- Covers the electronics under a toy boat's clear dome, and carries the cell and the aerial.
- Datum: centre of the chassis' top face; x right as seen from the bow, y aft, z up; angles from x towards y.
- Fixing: two 2 x 8 mm screws at (±24.6, 0), with heads at z 1.2.
- Dome: inner radius 28.7, centred at z −2.7.
- Circuit board: x ±17.6, y −18.5 to 19.7; ahead of y 4.2 its left edge steps in to x −13.6, and its right corners are cut off by 3 mm. Its plugs reach z 7.4.
- Cell: 20 x 31.5 x 5 mm, 6.7 g, on foam tape 1 mm thick. It must stay clear of the plugs.
- Aerial: 1 mm wire with its foot at (−23.5, −4.8, 5.3). It rises, then follows the dome at radius 26.5.
- Wires come up on radius 24.6 at 22°, 96° and 158°, and run in to the board.
- Dry inside. The only load is the cell's weight in parcel drops.
- 50,000 a year.

The cell goes highest, where the board leaves room. Its bay hangs it from the roof: with the top at z 16.1, a 1.1 mm wall, the tape and the cell, 1.6 mm stays free above the plugs. The bay is 21.2 x 33.2 mm inside, which leaves at least 0.6 mm on each side of the cell.

Lower, stepped drums on both sides cover the rest of the board, except its left rear corner. Everything stays within a sphere of 27.8 mm radius, 0.9 mm inside the dome.

Arches in the skirt let the wires in from the side and the rear, so the hood comes straight down over plugged-in leads. A 1.2 mm rib on the left has a groove for the aerial's foot, which is glued there, clear of the cell.

Tabs 1.2 mm thick take the two screws, and gussets stiffen the right one. ABS, injection moulded and parted at the foot, does all this in one piece.

The part in build123d (millimetres):

```python
"""Hood. Origin at the dome's centre, 2.7 mm below the brief's datum; the axes run the same way."""

import math
from build123d import *

DRAFT, PIN_DRAFT = 1, 0.6
M2 = dict(d=2, pilot=1.6, clear=2.2, boss=4, well=4.4)
JOINT_Z = 1.5
LEDGE_R = 24.6
PLATE_T = 1.2
DECK_Z = JOINT_Z + PLATE_T  # top of the chassis
TAB_W = 5.4
AERIAL_Y = -4.8
AERIAL_D = 1
AERIAL_SUNK = 0.2
AERIAL_R = 26.5
AERIAL_KNEE_R = 4
AERIAL_KNEE = 30
AERIAL_X = -(AERIAL_R - AERIAL_KNEE_R) * math.cos(math.radians(AERIAL_KNEE)) - AERIAL_KNEE_R
HOOD_T, HOOD_R, HOOD_TOP = 1.1, 27.8, 18.8
BAY_SIZE, BAY_CORNER = (23.4, 35.4), 2
BULGE_Y, BULGE_R = 15, 6
HIGH_DRUM, LOW_DRUM = (0, 19.4, 25.5, 17.7), (-17, 3, 22, 15.3)  # from x, to x, radius, flat top
LOW_DRUM_BACK = 4
HOOD_SLOT_AT, HOOD_SLOT = (13.6, 4.5), (15, 1.8)
GUSSET_X, GUSSET_TOP = 23.5, 9
WIRE_ARCH_Z, SIDE_ARCH_Z, SIDE_ARCH_Y = 12.3, 10.8, (9.6, 15.8)
MAST_T, MAST_TOP = 1.2, 11  # the rib that the aerial is glued to


def peg(x, y, z0, z1, d, draft=0):
    """A round boss or hole, d across at z0, that narrows by its draft toward z1."""
    at, h = Plane((x, y, z0), z_dir=(0, 0, z1 - z0)), abs(z1 - z0)
    return Solid.make_cone(d / 2, d / 2 - h * math.tan(math.radians(draft)), h, at) if draft else Solid.make_cylinder(d / 2, h, at)


def block(x0, x1, y0, y1, z0, z1, draft=0):
    """A rib or pocket, of these sizes at z0, that narrows by its draft toward z1."""
    lean = abs(z1 - z0) * math.tan(math.radians(draft))
    ends = [Wire.make_polygon([(x0 + k, y0 + k, z), (x1 - k, y0 + k, z), (x1 - k, y1 - k, z), (x0 + k, y1 - k, z)]) for k, z in ((0, z0), (lean, z1))]
    return Solid.make_loft(ends, ruled=True)


def roller(x0, x1, y, z, d):
    """A cylinder along x."""
    return Solid.make_cylinder(d / 2, x1 - x0, Plane((x0, y, z), z_dir=(1, 0, 0), x_dir=(0, 0, -1)))


def hood_body(inset):
    """The hood's outside (0), or a body that far inside it."""
    foot = DECK_Z - bool(inset)
    with BuildPart(mode=Mode.PRIVATE) as body:
        with BuildSketch(Plane.XY.offset(HOOD_TOP - inset)):
            RectangleRounded(BAY_SIZE[0] - 2 * inset, BAY_SIZE[1] - 2 * inset, BAY_CORNER - inset)
        extrude(amount=foot - HOOD_TOP + inset, taper=-DRAFT)
        add(peg(0, BULGE_Y, HOOD_TOP - inset, foot, 2 * (BULGE_R - inset), -DRAFT))
        for (x0, x1, r, top), back in ((HIGH_DRUM, HOOD_R), (LOW_DRUM, LOW_DRUM_BACK)):
            add(block(x0 + inset, x1 - inset, -HOOD_R, back - inset, foot, top - inset, DRAFT) & roller(-HOOD_R, HOOD_R, 0, 0, 2 * (r - inset)))
        Sphere(HOOD_R - inset, rotation=(0, 0, 135), mode=Mode.INTERSECT)
    return body.part.solid()


def wire_arches():
    """Openings in the hood's skirt for the wires from the entries."""
    return [block(-HOOD_R - 2, HOOD_T + 0.8, LOW_DRUM_BACK - 2.2, HOOD_R + 2, DECK_Z - 1, WIRE_ARCH_Z, 3),
            block(HIGH_DRUM[1] - 4, HOOD_R, *SIDE_ARCH_Y, DECK_Z - 1, SIDE_ARCH_Z, 3)]


outside, room = hood_body(0), hood_body(HOOD_T)
mast = AERIAL_Y - AERIAL_D / 2 + AERIAL_SUNK
with BuildPart() as hood:
    add(outside)
    with BuildSketch(Plane.XY.offset(DECK_Z)):  # tabs for the screws
        SlotCenterToCenter(2 * LEDGE_R, TAB_W - 0.6)
        with Locations((-LEDGE_R, 0), (LEDGE_R, 0)):
            Circle(M2["clear"] / 2, mode=Mode.SUBTRACT)
    extrude(amount=PLATE_T)
    add([block(HIGH_DRUM[1] - 1, GUSSET_X, y - 0.6, y + 0.6, DECK_Z, GUSSET_TOP, DRAFT) for y in (-TAB_W / 2 - 0.1, TAB_W / 2 + 0.1)])
    add(block(AERIAL_X - AERIAL_D, LOW_DRUM[0] + 1, mast - MAST_T, mast, MAST_TOP, DECK_Z, -PIN_DRAFT))
    add(room, mode=Mode.SUBTRACT)
    add(wire_arches(), mode=Mode.SUBTRACT)
    with BuildSketch(Plane.XY.offset(HOOD_TOP)):
        with Locations(HOOD_SLOT_AT):
            SlotOverall(*HOOD_SLOT, rotation=90)
    extrude(amount=-3, mode=Mode.SUBTRACT)
    add(peg(AERIAL_X, AERIAL_Y, MAST_TOP + 1, DECK_Z, AERIAL_D + 0.15, PIN_DRAFT), mode=Mode.SUBTRACT)  # bed for the aerial

result = hood.part
```
